One short shaft is to serve three places in the wrist drives of a robot. Datum: the back of its first bearing, z toward the driven end.

- Bearings with a 15 mm bore sit at z = 0 to 9 mm and from z = 27 mm. The second is 7 or 9 mm wide, and a loose spacer parts them. The first one's inner ring is 20.4 mm across and needs a shoulder.
- Beyond them comes a pulley or gear with a 15 mm bore and a 5 mm keyway, ending at z = 50. It must be clamped against the bearing.
- On the other side sits a hub about 21 mm long with a 12 mm bore and a 4 mm keyway. A shim ring, nominally 1 mm, sets its place. In one of the three uses this hub must be clamped endways too.
- Torque: 4.3 N m at peak. Speed: up to 5,700 rpm.
- 1,200 a year.

Making one shaft fit all three places turns 400 machines into 1,200 equal parts, so every shaft gets both keyseats and both end threads, needed or not. It is turned from tempered 42CrMo4 bar, and the 15 mm bearing seat is ground.

A collar 19 mm across and 3 mm long parts the two sides. It gives the bearing its shoulder and stays inside the 20.4 mm ring.

The driven end stops at z = 49, 1 mm short of the hub, so a washer under an M5 screw clamps hub, bearings and spacer against the collar. The 12 mm nose is 21 mm long. With the shim in place the hub overhangs it by 1 mm, and an M4 screw can clamp it in the same way.

The nose is the weakest place. Beside its keyseat 9.5 mm is left, which gives 16 × 4,300 / (π × 9.5³) = 26 MPa in torsion.

The part in CadQuery (millimetres):

```python
"""Wrist shaft."""

import math
import cadquery as cq

PITCH = {3: 0.5, 4: 0.7, 5: 0.8, 6: 1, 8: 1.25, 10: 1.5, 12: 1.75, 14: 1.5, 16: 2, 20: 2.5}  # M14 is given with its fine pitch
TAP_DRILL = {3: 2.5, 4: 3.3, 5: 4.2, 6: 5, 8: 6.8, 10: 8.5, 12: 10.2, 14: 12.5, 16: 14, 20: 17.5}
KEY = {12: (4, 2.5, 1.8), 15: (5, 3, 2.3), 19: (6, 3.5, 2.8), 24: (8, 4, 3.3), 28: (8, 4, 3.3), 42: (12, 5, 3.3)}  # DIN 6885: width, depth in shaft, in hub
DRILL_POINT = 140
FIT = 0.04
BEARING_6002_BORE = 15
BEARING_6002_WIDTH = 9
SHAFT_NOSE = 12
SHAFT_NOSE_LENGTH = 21
SHAFT_COLLAR_D = 19
SHAFT_COLLAR_LENGTH = 3
SHAFT_LENGTH = 49
OUTER_BEARING = 27
PINION_START = OUTER_BEARING + BEARING_6002_WIDTH
SHAFT_KEYSEATS = [(SHAFT_NOSE, -21, -7), (BEARING_6002_BORE, 37, 47)]  # diameter, start, end
SHAFT_END_HOLE = (5, SHAFT_LENGTH, SHAFT_LENGTH - 13)  # size, top, floor
SHAFT_TIP = -SHAFT_COLLAR_LENGTH - SHAFT_NOSE_LENGTH
SHAFT_NOSE_HOLE = (4, SHAFT_TIP, SHAFT_TIP + 10)  # for the screw that clamps the nose's hub against the collar, in the one use that needs it
WRIST_SHAFT = [(SHAFT_NOSE - 1, SHAFT_TIP), (SHAFT_NOSE - FIT, SHAFT_TIP + 0.5), (SHAFT_NOSE - FIT, -SHAFT_COLLAR_LENGTH), (SHAFT_COLLAR_D, -SHAFT_COLLAR_LENGTH), (SHAFT_COLLAR_D, 0), (15, 0), (15, PINION_START - 1),
               (15 - FIT, PINION_START - 0.5), (15 - FIT, SHAFT_LENGTH - 0.5), (14, SHAFT_LENGTH)]


def closed(outline):
    """An outline that is open toward the axis, closed onto it."""
    return [(0, outline[0][1])] * (outline[0][0] > 0) + list(outline) + [(0, outline[-1][1])] * (outline[-1][0] > 0)


def round_body(outline):
    """A solid about z."""
    points = [(d / 2, z) for d, z in closed(outline)]
    return cq.Workplane("XZ").polyline(points).close().revolve(360, (0, 0, 0), (0, 1, 0))


def tapped_hole(size, top, floor):
    """The thread, its core hole and the drill's point, as one solid to cut."""
    way = math.copysign(1, floor - top)
    core = TAP_DRILL[size]
    end = floor + way * 2 * PITCH[size]
    tip = end + way * core / 2 / math.tan(math.radians(DRILL_POINT / 2))
    return round_body([(size, top), (size, floor), (core, floor), (core, end), (0, tip)])


def key_body(d, start, end, height):
    """A round-ended key, or its seat, rising by height from the seat's floor on +x."""
    width, depth, _ = KEY[d]
    outline = cq.Sketch().rect(width, end - start).vertices().fillet(width / 2 - 0.001)
    floor = cq.Workplane("YZ", origin=(d / 2 - depth, 0, (start + end) / 2))
    return floor.placeSketch(outline).extrude(height)


shaft = round_body(WRIST_SHAFT)
for d, start, end in SHAFT_KEYSEATS:
    shaft = shaft.cut(key_body(d, start, end, d))
for hole in (SHAFT_END_HOLE, SHAFT_NOSE_HOLE):
    shaft = shaft.cut(tapped_hole(*hole))

result = shaft
```
